A horizontal thruster of an underwater robot sits in a PVC duct of 196 mm outside diameter, and this foot alone joins the duct to the deck. The duct's axis runs 114 mm above the deck. Four M6 screws come up through the deck at the corners of a 56 mm square centred under that axis, each reaching about 10 mm above the deck. The thruster pushes along its axis with up to 400 N either way, in seawater, and the joint to the duct need never be undone. Eighty feet a year are required.

Thrust acts 98 mm above the joint with the duct, so the foot must resist tipping as well as shear. PVC can be solvent-cemented to the duct, which saves drilling its wall. The block is sawn from bar, 76 x 76 mm, and a ball mill hollows its top to a 98.05 mm radius, leaving 0.05 mm for cement.

The tipping moment is 400 x 98 = 39,200 N mm. Over a 76 mm square that is about 0.54 MPa in the cement, with 0.07 MPa of shear.

The screws go into heat-set M6 inserts, since these hold better than threads cut in PVC. Their 8 mm holes are 13.7 mm deep, 16.1 mm with the drill's point. On the middle line the foot is only 16 mm thick and the drill would break through. At 28 mm to the side it has 20 mm.

CAD program (FreeCAD, mm):

```python
"""Duct foot, drawn on its side: the duct's axis is z, x points down, and the deck lies at x = 114. The foot's middle is at z = 152."""

import math
import FreeCAD as App
import Part
from FreeCAD import Vector

INSERT_L, INSERT_HOLE = {5: 9.5, 6: 12.7}, {5: 6.4, 6: 8}  # knurled heat-set inserts
BOTTOM_Z, BOTTOM_T = 32, 30
DECK_Z = BOTTOM_Z + BOTTOM_T
SURGE_Z = 176
NOZZLE_R = 98
FOOT_W, CEMENT, FOOT_SCREWS = 76, 0.05, [(y, z) for y in (-28, 28) for z in (124, 180)]


def facing(origin, z_dir):
    return App.Placement(origin, App.Rotation(Vector(0, 0, 1), z_dir))


def drilled(d, depth, point=118):
    """The room that a twist drill leaves, down from z = 0; depth is that of its full diameter."""
    tip = d / 2 / math.tan(math.radians(point / 2))
    down = Vector(0, 0, -1)
    bore = Part.makeCylinder(d / 2, depth, Vector(0, 0, 0), down)
    return bore.fuse(Part.makeCone(d / 2, 0, tip, Vector(0, 0, -depth), down))


def blind(shape, places, d, depth, point=118):
    return shape.cut([drilled(d, depth, point).transformed(p.toMatrix()) for p in places])


FOOT_X, FOOT_Z = SURGE_Z - DECK_Z, (FOOT_SCREWS[0][1] + FOOT_SCREWS[1][1]) / 2
FOOT_INSERTS = [facing(Vector(FOOT_X, y, z), Vector(1, 0, 0)) for y, z in FOOT_SCREWS]

saddle_r = NOZZLE_R + CEMENT
half_w = FOOT_W / 2
edge_x = math.sqrt(saddle_r**2 - half_w**2)
z0 = FOOT_Z - half_w

sides = Part.makePolygon([
    Vector(edge_x, -half_w, z0),
    Vector(FOOT_X, -half_w, z0),
    Vector(FOOT_X, half_w, z0),
    Vector(edge_x, half_w, z0),
])
saddle = Part.Arc(
    Vector(edge_x, half_w, z0),
    Vector(saddle_r, 0, z0),
    Vector(edge_x, -half_w, z0),
).toShape()
foot = Part.Face(Part.Wire(sides.Edges + [saddle])).extrude(Vector(0, 0, FOOT_W))
foot = blind(foot, FOOT_INSERTS, INSERT_HOLE[6], INSERT_L[6] + 1)

result = foot
Part.show(result)
```
